- Upper panel of a gripper's connector block: holds the main cable connector and lets the air fitting through. Datum: gripper axis, front at -y.
- Recess in the block: 40.6 wide, 2.5 deep, open to the front at radius 76 and to a round housing of 52.5 radius behind.
- Main connector at (-4.5, -63): M8 x 1 thread with a flat 3.5 from its axis, toward the housing. Flange below, nut 10 across flats above. It must not turn when the cable is screwed on.
- Air fitting at (12.5, -63): 9.8 mm body, sealed on a metal elbow just below. The plate must not disturb that seal.
- M2.5 threads below at (±17.2, -70) and (±16.4, -55.4). The one at (16.4, -55.4) is in the elbow, which hangs from it and plugs into the housing with a level spigot, 0.03 mm clear a side. The block's own M4 screws, which hold it to the housing, have 0.25 mm of float a side.
- Cable pulls and 35 N from the elbow.

This is a flat part with holes, so it is laser cut from 2.5 mm 5052 sheet, which fills the recess flush. Tumbling takes off the burr, and black anodising protects it.

The connector's hole is 8.3 mm with a flat, cut to the thread's shape with 0.15 mm play. The flat takes the torque when the cable nut is tightened, so the connector's wires are not twisted.

The fitting gets a plain 10.4 mm hole, 0.3 mm clear all round. Its body passes through and seats on the elbow, so the plate takes no part in the seal. The hole leaves 2.3 mm to the plate's edge.

Screw holes of 2.9 mm give the M2.5 screws 0.2 mm of float a side. That lets the elbow find its own place sideways in the valve housing. Its height comes from the plate, so there the block must give, by the 0.25 mm float of its own screws: push the block on with these and the elbow's screw slack, tighten the elbow's screw, then the block's.

The outline is 40 mm wide between radii of 52.8 and 76 mm, 0.3 mm clear of the housing, with corners rounded to 0.6 mm.

CAD program (FreeCAD, mm):

```python
"""Supply plate."""

import FreeCAD as App
import Part
from FreeCAD import Vector

LOBE_R = 52.5
AIR_X = 12.5
BLOCK_R = 76
PANEL_W, PANEL_T, PANEL_GAP, PANEL_R = 40, 2.5, 0.3, 0.6
PANEL_SCREW_X, PANEL_SCREW_YS, PANEL_CLEAR = 17.2, (-70, -55.4), 2.9
ROW_Y = -63
MAIN_X = -4.5
MAIN_D = 8
FITTING_D = 9.8
PANEL_PLAY = 0.3
MAIN_FLAT = 3.5
ELBOW_SCREW_X = 16.4


def panel_spots(z, top=False):
    """The screws of a plate; the supply plate's last one goes into the elbow."""
    return [Vector(s * x, y, z) for x, y in zip((PANEL_SCREW_X, ELBOW_SCREW_X if top else PANEL_SCREW_X), PANEL_SCREW_YS) for s in (-1, 1)]


def bore(piece, spots, d, depth):
    """Cuts flat-bottomed holes from the piece."""
    return piece.cut([Part.makeCylinder(d / 2, depth, spot) for spot in spots])


def band(x0, x1, y0, y1):
    return Part.makeBox(x1 - x0, y1 - y0, PANEL_T, Vector(x0, y0, 0))


def keyed_hole(x, d, flat):
    """A connector's hole in its plate, with the flat toward the housing."""
    hole = Part.makeCylinder((d + PANEL_PLAY) / 2, PANEL_T, Vector(x, ROW_Y, 0))
    return hole.cut(band(x - d, x + d, ROW_Y + flat + PANEL_PLAY / 2, 0))


def panel():
    ring = Part.makeCylinder(BLOCK_R, PANEL_T).cut(Part.makeCylinder(LOBE_R + PANEL_GAP, PANEL_T))
    piece = ring.common(band(-PANEL_W / 2, PANEL_W / 2, -2 * BLOCK_R, 0))
    corners = [e for e in piece.Edges if e.BoundBox.ZLength > PANEL_T / 2]
    return piece.makeFillet(PANEL_R, corners)


plate = panel()
plate = bore(plate, panel_spots(0, top=True), PANEL_CLEAR, PANEL_T)
plate = plate.cut(keyed_hole(MAIN_X, MAIN_D, MAIN_FLAT))
plate = bore(plate, [Vector(AIR_X, ROW_Y, 0)], FITTING_D + 2 * PANEL_PLAY, PANEL_T)

result = plate
Part.show(result)
```
